- Joins a lifting cylinder to the beam below it and to the operator's handle.
- Datum: the centre of the seat's underside; x runs along the beam, z up.
- Cylinder: its 140 mm square foot stands on the seat, held by four M12 screws from below on a 110 mm square.
- Beam: held in two sleeves, each 60 long and 100 wide, centred at x = 120 and -120. Their tops are welded to the underside.
- Handle arm: 50 mm square tube, welded on at y = 110, its underside at z = 0. A strap below ties it to the seat.
- Loads: 3.9 kN between cylinder and sleeves at the rated load, and up to 5.5 kN when the cylinder stalls; 150 N of hand force in any direction, 800 mm out on the handle.
- Workshop use. Needed: 200 a year.

A flat 8 mm plate would carry the lift, but would flex under the handle and give its tube nothing to butt against. So I bend both long sides up into a channel, laser-cut from 8 mm S235, which bends and welds well.

The channel is 220 mm wide, which puts its side at the handle arm's end, and 52 mm high, so it backs the upper 32 mm of the 50 mm tube; below that the bend curves away, and the strap makes the joint. It is about 50 times as stiff along the beam as the flat plate. At stall, half the pull, 2.75 kN, acts over the 65 mm from screws to sleeve centre; the 179 N m give about 16 MPa.

A length of 340 mm leaves 20 mm beyond each sleeve for the weld. The bends have a 10 mm inside radius, and the flanges' ends are rounded. The floor has four 13.5 mm holes for the M12 screws. Four 9 mm holes in the flanges are drilled after bending.

The model, in build123d:

```python
"""Cylinder seat."""

from build123d import *

SEAT_L, SEAT_W, SEAT_H, SEAT_T, SEAT_BEND, SEAT_CORNER, SEAT_HOLE, SEAT_HOLE_U, SEAT_HOLE_Z = 340, 220, 52, 8, 10, 20, 9, 130, 32
TIE_SQUARE = 110


def at(point, way, across=None):
    """A place with its z along way."""
    return Location(Plane(origin=point, x_dir=across, z_dir=way))


Y = Vector(0, 1, 0)
TIE_RODS = [(i * TIE_SQUARE / 2, j * TIE_SQUARE / 2) for i in (-1, 1) for j in (-1, 1)]
SEAT_HOLES = [(i * SEAT_HOLE_U, j * SEAT_W / 2, SEAT_HOLE_Z) for i in (-1, 1) for j in (-1, 1)]

with BuildPart() as part:
    with BuildSketch(Plane.YZ) as section:
        Rectangle(SEAT_W, SEAT_H, align=(Align.CENTER, Align.MIN))
        fillet(section.vertices().group_by(Axis.Y)[0], SEAT_BEND + SEAT_T)
        with Locations((0, SEAT_T)):
            RectangleRounded(SEAT_W - 2 * SEAT_T, 2 * SEAT_H, SEAT_BEND, align=(Align.CENTER, Align.MIN), mode=Mode.SUBTRACT)
    extrude(amount=SEAT_L / 2, both=True)
    fillet(part.edges().filter_by(Axis.Y).group_by(Axis.Z)[-1], SEAT_CORNER)
    with Locations(*TIE_RODS):
        Hole(13.5 / 2)
    with Locations(*[at(hole, Y) for hole in SEAT_HOLES]):
        Hole(SEAT_HOLE / 2, SEAT_T + 1)

result = part.part
```
